On a belt axis, the pull of 140 N overloads the motor, whose 8 mm shaft may bear only 75 N; this part supports the shaft's free end through a flanged bearing, 8 x 14 x 4 mm with a flange 15.6 x 0.8 mm. Heights count from the trough's floor and distances from the shaft's axis. The belt pulls at 15.5 mm height, away from the fixing side. The pulley is 24 mm across and ends at 24.5 mm with a 0.3 mm shim above it; a moving plate passes at 30 mm. The floor has a 38.2 mm hole around the shaft, and two M4 threads 27 mm behind it, 6.5 mm either side. Each year 1200 are made.

The bearing has to sit between the shim at 24.8 mm and the plate at 30 mm. An arm 3.2 mm thick, from 26 to 29.2 mm, holds it. The bearing enters from the pulley's side, so its flange stops it from working outward, and the shim, 0.4 mm away, stops it from dropping back.

The arm stands on a post 7 mm thick, 1.5 mm clear of the pulley's flange. If the bearing takes an estimated 85 N, the post bends at 85 × 18.2 / 196 = 8 MPa. At the foot the pull tips the part about the edge of the motor's hole, 8 mm from the screws: 85 × 27.2 / 8 = 290 N, or 145 N a screw.

It is milled from 6061 with the foot upward, so that foot and bearing seat are cut in one set-up and the bearing stands square to the shaft. The screw holes have play, so the shaft can centre the steady before it is tightened.

CAD program (FreeCAD, mm):

```python
"""Shaft steady. Holds the motor shaft's end in a bearing, which takes 85 of the belt's 140 N and leaves the motor 55 of the 75 that it may bear."""

import FreeCAD as App
import Part
from FreeCAD import Vector


def grid(us, vs):
    return [(u, v) for u in us for v in vs]


def both(half, middle=0):
    return (middle - half, middle + half)


CLEAR = {3: 3.4, 4: 4.5, 5: 5.5, 6: 6.6, 8: 9}
SEAT_MF148 = 13.99
EDGE = 0.3
STEADY_U, STEADY_POST, STEADY_ARM, STEADY_WIDTH, STEADY_FOOT, STEADY_SCREWS = (-11, 32), (13.5, 20.5), (26, 29.2), 24, 9, grid([27], both(6.5))


def block(xs, ys, zs):
    return Part.makeBox(xs[1] - xs[0], ys[1] - ys[0], zs[1] - zs[0], Vector(xs[0], ys[0], zs[0]))


def holes(points, d, start, end):
    return [Part.makeCylinder(d / 2, end - start, Vector(x, y, start)) for x, y in points]


(nose, heel), (under, top) = STEADY_U, STEADY_ARM
steady = block(STEADY_U, both(STEADY_WIDTH / 2), (0, top))
steady = steady.makeFillet(3, [e for e in steady.Edges if e.BoundBox.ZLength > 1])
steady = steady.cut(block((nose, STEADY_POST[0]), both(STEADY_WIDTH / 2), (0, under)))
steady = steady.cut(block((STEADY_POST[1], heel), both(STEADY_WIDTH / 2), (STEADY_FOOT, top)))
steady = steady.cut(Part.makeCylinder(SEAT_MF148 / 2, top - under, Vector(0, 0, under)))
steady = steady.cut(Part.makeCone(SEAT_MF148 / 2 + EDGE, SEAT_MF148 / 2, EDGE, Vector(0, 0, under)))
for hole in holes(STEADY_SCREWS, CLEAR[4], 0, STEADY_FOOT):
    steady = steady.cut(hole)

result = steady.removeSplitter()
Part.show(result)
```
